To turn a robot's tool shaft, a 20 mm wide AT5 belt from a 20-tooth pulley must drive the shaft's spline nut at 2.1:1, with up to 21 N m at the nut. The nut's nose is 54 mm in diameter and has six M6 threads on a 45 mm circle in its end face; measured from that face, fixed screw heads end 11.8 mm below it, between radii of 31 and 39 mm, and another pulley turns 13.6 mm above it. The 25 mm shaft passes through the middle, two separate 1 mm side rings with a 60.2 mm bore must be held on the pulley to guide the belt, and the shop, which makes 1,500 a year, cuts no teeth.

A ratio of 2.1 from 20 teeth gives 42. Since the shop cuts none, I turn the pulley from bought AT5 toothed bar in 6061-T6. The toothed part is 21 mm wide, so the belt has 0.5 mm on each side.

That width does not fit above the nose, so the pulley wraps round it. A 54 mm cup, 10 mm deep from the end of the teeth, centres on the nose and puts the belt close to the nut's bearing. A 4.5 mm web bears on the end face, and a 57 mm recess above it sinks the screw heads. The top then ends 12.4 mm above the face, 1.2 mm below the other pulley.

Six M6 screws share 21 / (6 × 0.0225) = 156 N each, which friction carries. The wall inside the tooth roots is 4.7 mm round the cup and 3.2 mm round the recess.

Each end has a 60 mm seat for a side ring and a thin lip, rolled outward over it. That needs no screws.

The part in CadQuery (millimetres):

```python
"""Spline pulley. The teeth start at z = 0, the cup opens toward -z, and the nut's end face lies at z = 10."""

import math
import cadquery as cq

CLEAR = {3: 3.4, 4: 4.5, 5: 5.5, 6: 6.6, 8: 9, 10: 11}
LEAD_IN = 0.5
BELT_PITCH = 5
BIG_TEETH = 42
MODULE, CORD_DEPTH = BELT_PITCH / math.pi, 0.61
GROOVE_FLOOR, GROOVE_DEPTH, FLANK_ANGLE, GROOVE_R = 2.5, 1.1, 25, 0.4  # AT5 groove without backlash, as on toothed bar
PULLEY_W, PULLEY_CUP, PULLEY_WEB, PULLEY_BORE = 21, 10, 4.5, 26
HUB_D = 24
STAKE_H = 0.4
CHEEKS = {"Motor": (26, 36, 1.5, HUB_D, 27.2), "Nut": (60, 72, 1, 57, 61.4)}
NUTS = {"Spline": (62, 78, 70, 4, 71, 45, 54, 7, 28, 21), "Screw": (72, 92, 81, 5, 65, 38, 50, 8, 28, 23)}


def polar(r, angle):
    return r * math.cos(math.radians(angle)), r * math.sin(math.radians(angle))


def rod(d, z0, z1):
    return cq.Workplane("XY", origin=(0, 0, z0)).circle(d / 2).extrude(z1 - z0)


def seat(d, mouth, floor):
    """A bore with its lead-in."""
    step = math.copysign(LEAD_IN, floor - mouth)
    return (
        cq.Workplane("XZ")
        .polyline([(0, mouth), (d / 2 + LEAD_IN, mouth), (d / 2, mouth + step), (d / 2, floor), (0, floor)])
        .close()
        .revolve(360, (0, 0), (0, 1))
    )


def pulley_radius(teeth):
    return teeth * MODULE / 2 - CORD_DEPTH


def tooth_ring(teeth):
    """The section of AT5 toothed bar: the belt's teeth bear on the grooves' floors."""
    outer, mouth = pulley_radius(teeth), GROOVE_FLOOR / 2 + GROOVE_DEPTH * math.tan(math.radians(FLANK_ANGLE))
    tip, root = math.sqrt(outer ** 2 - mouth ** 2), outer - GROOVE_DEPTH
    groove = [(tip, -mouth), (root, -GROOVE_FLOOR / 2), (root, GROOVE_FLOOR / 2), (tip, mouth)]
    points = [
        polar(math.hypot(x, y), math.degrees(math.atan2(y, x)) + 360 * k / teeth)
        for k in range(teeth)
        for x, y in groove
    ]
    return cq.Sketch().polygon(points + points[:1]).vertices().fillet(GROOVE_R)


def pulley_recess(kind):
    """Room for the heads of its screws."""
    return NUTS[kind][5] + 12


def cheek_seats(size, staked):
    """A seat for a cheek at each end of the teeth, with its lip rolled over the cheek, or still upright."""
    seat_d, _, thickness, bore, rolled = CHEEKS[size]
    d, height = (rolled, STAKE_H) if staked else (seat_d, lip_height(size))
    seats = rod(seat_d, -thickness, PULLEY_W + thickness)
    for z in (-thickness - height, PULLEY_W + thickness):
        lip = cq.Workplane("XY", origin=(0, 0, z)).circle(d / 2).circle(bore / 2).extrude(height)
        seats = seats.union(lip)
    return seats


def lip_height(size):
    seat_d, _, _, bore, rolled = CHEEKS[size]
    return round(STAKE_H * (rolled ** 2 - bore ** 2) / (seat_d ** 2 - bore ** 2), 2)


kind = "Spline"
staked = True

cheek = CHEEKS["Nut"][2]
pulley_holes = (
    cq.Workplane("XY")
    .polarArray(NUTS[kind][5] / 2, 0, 360, 6)
    .circle(CLEAR[6] / 2)
    .extrude(PULLEY_W)
)

result = (
    cq.Workplane("XY")
    .placeSketch(tooth_ring(BIG_TEETH))
    .extrude(PULLEY_W)
    .union(cheek_seats("Nut", staked))
    .cut(seat(NUTS[kind][6], -cheek, PULLEY_CUP))
    .cut(rod(pulley_recess(kind), PULLEY_CUP + PULLEY_WEB, PULLEY_W + cheek))
    .cut(rod(PULLEY_BORE, 0, PULLEY_W))
    .cut(pulley_holes)
)
```
